- Holds one row of vaccine cartons on a mobile robot, where a gripper takes them from above.
- Cartons are 40 to 90 mm wide and must slide in along the row without catching.
- It stands on four posts with M4 threads on top, ±38 mm across and ±150 mm along from its middle.
- The gripper closes across the row, and its camera dips down beside it. An outer row also has the tray's wall beside it, 59.5 mm from its centreline. So everything stays within 59 mm of the row's centreline.
- Height above the posts: at most 16 mm, because a cover round the tray's edge reaches in over the corners at 16.5 mm. Length: at most 400 mm.
- Load: up to 200 N, if all the cartons stand in one row.
- Clean, cold air at 2 to 8 °C with condensation; wiped by hand.
- 360 a year.

The row needs a flat floor and two low guides, which is a shallow channel: one laser-cut blank with two bends. Bare 5052 aluminium doesn't rust under wet cartons and bends well at the 4 mm inner radius used here.

Inside, it is 106 mm wide, so a 90 mm carton goes in easily. Outside, it is 112 mm, or 56 mm from the centreline. The lips rise 13 mm above the floor, or 16 mm above the posts. That leaves the cartons' sides free above for the gripper. Between the bends the floor is flat for 98 mm. That keeps a row of 90 mm cartons in line, with 4 mm to spare at each side, but a 40 mm carton can stand 29 mm off the centreline. The gripper opens to 120 mm, wider than the channel, so it still closes round that carton and pushes it to the middle.

The sheet is 3.04 mm thick because of the screws. An M4 countersink is about 2.2 mm deep, so the heads lie flush and nothing catches a sliding carton; in 1.5 mm sheet they would break through. Strength follows: 200 N spread over the 300 mm between posts bends the floor with 7.5 N m, or about 43 MPa even without the lips.

Length is 392 mm.

CAD program (CadQuery, mm):

```python
"""Carton seat. A shallow channel for one row of cartons, which runs along Y; z = 0 is its underside, on the posts."""

import cadquery as cq

SHEET = 3.04
CLEAR = {2: 2.4, 2.5: 2.9, 3: 3.4, 4: 4.5, 5: 5.5, 6: 6.6, 8: 9}  # clearance holes, ISO 273

TRAY_L = 404
SEAT_W = 112
SEAT_LIP = 16
SEAT_SCREWS = (76, 300)
SEAT_BEND = 4


def trough(w, h, z, r):
    """Block as long as the seat, standing on z, with its two long lower edges rounded."""
    return (
        cq.Workplane("XY", origin=(0, 0, z))
        .box(w, TRAY_L - 12, h, centered=(True, True, False))
        .edges("|Y and <Z")
        .fillet(r)
    )


def countersinks(body, m, spots, z):
    """For ISO 10642 heads in the upper face at z."""
    return (
        body.copyWorkplane(cq.Workplane("XY", origin=(0, 0, z)))
        .rarray(*spots, 2, 2)
        .cskHole(CLEAR[m], 2 * 1.12 * m, 90)
    )


seat = trough(SEAT_W, SEAT_LIP, 0, SEAT_BEND + SHEET).cut(
    trough(SEAT_W - 2 * SHEET, SEAT_LIP, SHEET, SEAT_BEND)
)
seat = countersinks(seat, 4, SEAT_SCREWS, SHEET)

result = seat
```
